A water-cooled copper stage carries a hot wafer in vacuum. This part closes the stage from below and joins it to its hollow stem.

Datum: the part's underside, z = 0.
- Stem: stainless, 40 across with a shoulder at z = 0, above it a neck of 35.95. Water flows through the stem.
- Stage: a copper cup, open downward, bore 184. A ledge of 176 bore can be cut inside it anywhere from z = 8 to 15.
- Three posts for a water baffle stand on the upper face, on radius 55.
- Water above at 4 bar, vacuum with hydrogen below: 0.5 MPa across the part.
- No seals, screws or water joints that could open into the vacuum. The joints are made hot.
- One per machine, ten a year.

With no seals allowed, every joint is brazed, and the part must go through the furnace with copper. 316L expands nearly as copper does (16 against 17 millionths per kelvin), resists the water and brazes to the stem.

- **Thickness 12.** The cup holds the rim, and the inner edge is nearly free. An annulus loaded so sees about 2.3 × 0.5 × 92² / 12² = 68 MPa. At 8 it would be 152 MPa, close to the 170 MPa at which annealed 316L yields.
- **Outside 183.95, bore 36.** Both leave 0.025 all round for the brazing metal, over the full 12 of height.
- The upper face bears on the cup's ledge, the underside on the stem's shoulder. So the stage is located before it is heated.

It is a plain turned ring. Bore and rim are cut in one chucking, because both gaps depend on their running true.

The part in CadQuery (millimetres):

```python
"""Stage floor."""

import cadquery as cq

SLIP = 0.05  # a shaft that is pushed in by hand, or brazed, is so much under size
STAGE_R = 100
STAGE_FLOOR_T = 12
STEM_END_D = 36

floor = (
    cq.Workplane("XY")
    .circle(STAGE_R - 8 - SLIP / 2)
    .circle(STEM_END_D / 2)
    .extrude(STAGE_FLOOR_T)
)

result = floor
```
